During a recording a mouse lies on a flat stand with its head fixed, and this part covers its body, keeps it calm and still lets air through; it comes off by hand at every session, and forty are made a year. From the stand's top and the line along the animal's back, with y measured back from the target, it covers y = 15 to 90 mm and leaves at least 34 mm of width inside at the body, less at the neck. The stand has 3.5 mm holes, 3 mm deep, at ±24.5 mm, y = 85, and 6 by 2 mm magnets flush with its top at ±24.5 mm, y = 68; a bar, whose clamp hangs to 34 mm above the stand, runs overhead from the rear to y = 29, and from there forward a frame leaves 20 mm to either side, but only 13 above a height of 15 mm. At y = 13.5 mm the plate on the animal's skull crosses over, 15.5 mm above the stand. Bar, frame and plate hang on a stage, taken here at mid-travel, that moves them up to 5 mm each way, along, across and in height.

A thin, tapering shell for forty animals' stations a year suits powder printing in PA12: it needs no mould and no supports, and the nylon is light and tough enough for daily handling.

The shell is half a tube with a 2.5 mm wall. Its outside radius is 20 mm over the body, which gives 35 mm inside, and narrows from y = 50 to 15 mm at the neck, where the frame is. To come off, it is first raised by only 3 mm, which frees the pegs; at a height of 15 mm it is then 24 mm wide, and the frame leaves 26. Raised by 13 mm there, it would be 34 wide and catch the frame that holds the head. So it is drawn back by 16 mm, clear of the frame, before it is lifted further. Lifted by 13 mm in all it is still only 33 mm high, so it slides out to the rear under the bar and its clamp. That leaves 1 mm, and only with the stage at mid-travel, so the stage is set there before the cover goes on or off, but 2 mm forward: raised by 3 mm, the neck end is 18 mm high, above the underside of the plate on the skull, and at mid-travel it would pass only 0.5 mm behind that plate. With the stage forward it passes 2.5 mm behind. While the cover is on, the stage must not be set lower or further back than mid-travel, where frame and plate can meet the shell.

Flanges, 3.5 mm thick, run along the rear 40 mm and reach 29.5 mm out. Each has a printed peg, 3 mm across and 2 long, that drops into the stand's hole, and a pocket for a 6 by 2 mm magnet over the one below. The pegs locate and the magnets hold, so no tool is needed. Four slots, 16 by 4 mm, across the back let air through.

CAD program (build123d, mm):

```python
"""Body cover. A half tube over the mouse, which narrows toward its neck; about the tube's axis, which lies in the stand's top.
y runs forward from the target, so all places behind it are negative, and front is the cover's tail end."""

from build123d import *

STAND_X = 8
STAND_Y = (-95, -6)
COVER_MAGNETS, COVER_PEGS = ([(STAND_X + side * 24.5, y) for side in (-1, 1)] for y in (-68, -85))
COVER_FLANGE, COVER_REACH, MAGNET_D, MAGNET_T, PEG_D, PEG_L = 3.5, 29.5, 6, 2, 3, 2
X, Y, Z = Vector(1, 0, 0), Vector(0, 1, 0), Vector(0, 0, 1)
CUT = Mode.SUBTRACT
UPRIGHT = (Align.CENTER, Align.CENTER, Align.MIN)
BOTH = (1, -1)


def round_corners(sketch, *corners):
    for u, v, radius in corners:
        fillet(sketch.vertices().sort_by_distance((u, v, 0))[0], radius)


def outline(*corners):
    """A sketch through corners (u, v) or (u, v, radius)."""
    with BuildSketch() as s:
        Polygon(*[c[:2] for c in corners], align=None)
        round_corners(s, *[c for c in corners if len(c) == 3])
    return s.sketch


def slots(length, width, places):
    with BuildSketch() as s:
        with Locations(*places):
            SlotOverall(length, width)
    return s.sketch


def prism(sketch, axis, start, end, mode=Mode.ADD):
    """Extrudes a sketch along an axis: (u, v) is (y, z) along x, (x, z) along y and (x, y) along z."""
    plane, way = {"x": (Plane.YZ.offset(start), X), "y": (Plane.XZ.offset(-start), Y), "z": (Plane.XY.offset(start), Z)}[axis]
    extrude(plane * sketch, end - start, dir=way, mode=mode)


def slab(x0, x1, y0, y1, z0, z1, mode=Mode.ADD):
    with Locations(((x0 + x1) / 2, (y0 + y1) / 2, (z0 + z1) / 2)):
        Box(abs(x1 - x0), abs(y1 - y0), abs(z1 - z0), mode=mode)


def peg(way, points, d, length, mode=Mode.ADD):
    with Locations(*[Plane(p, z_dir=way) for p in points]):
        Cylinder(d / 2, length, align=UPRIGHT, mode=mode)


def bore(way, mouths, *steps, sink=0):
    """Holes that go in along way, in steps of (diameter, depth); sink is the diameter of a 90 degree countersink."""
    for d, depth in steps:
        peg(way, mouths, d, depth, CUT)
    if sink:
        with Locations(*[Plane(p, z_dir=way) for p in mouths]):
            Cone(sink / 2, steps[0][0] / 2, (sink - steps[0][0]) / 2, align=UPRIGHT, mode=CUT)


front, waist, neck, wall = STAND_Y[0], -50, -14, 2.5
with BuildPart() as p:
    with Locations(Rot(-90, 0, 0)):
        add(revolve(Plane.XZ * outline((20 - wall, front), (20, front), (20, waist), (15, neck), (15 - wall, neck), (20 - wall, waist)), Axis.Z, mode=Mode.PRIVATE))
    slab(-30, 30, front, 0, -30, 0, CUT)
    for side in BOTH:
        slab(side * 19, side * COVER_REACH, front, waist - 5, 0, COVER_FLANGE)
    prism(slots(16, 4, [(0, y) for y in (-54, -44, -34, -24)]), "z", 0, 25, CUT)
    bore(Z, [(x - STAND_X, y, 0) for x, y in COVER_MAGNETS], (MAGNET_D + 0.2, MAGNET_T))
    peg(-Z, [(x - STAND_X, y, 0) for x, y in COVER_PEGS], PEG_D, PEG_L)

result = p.part
```
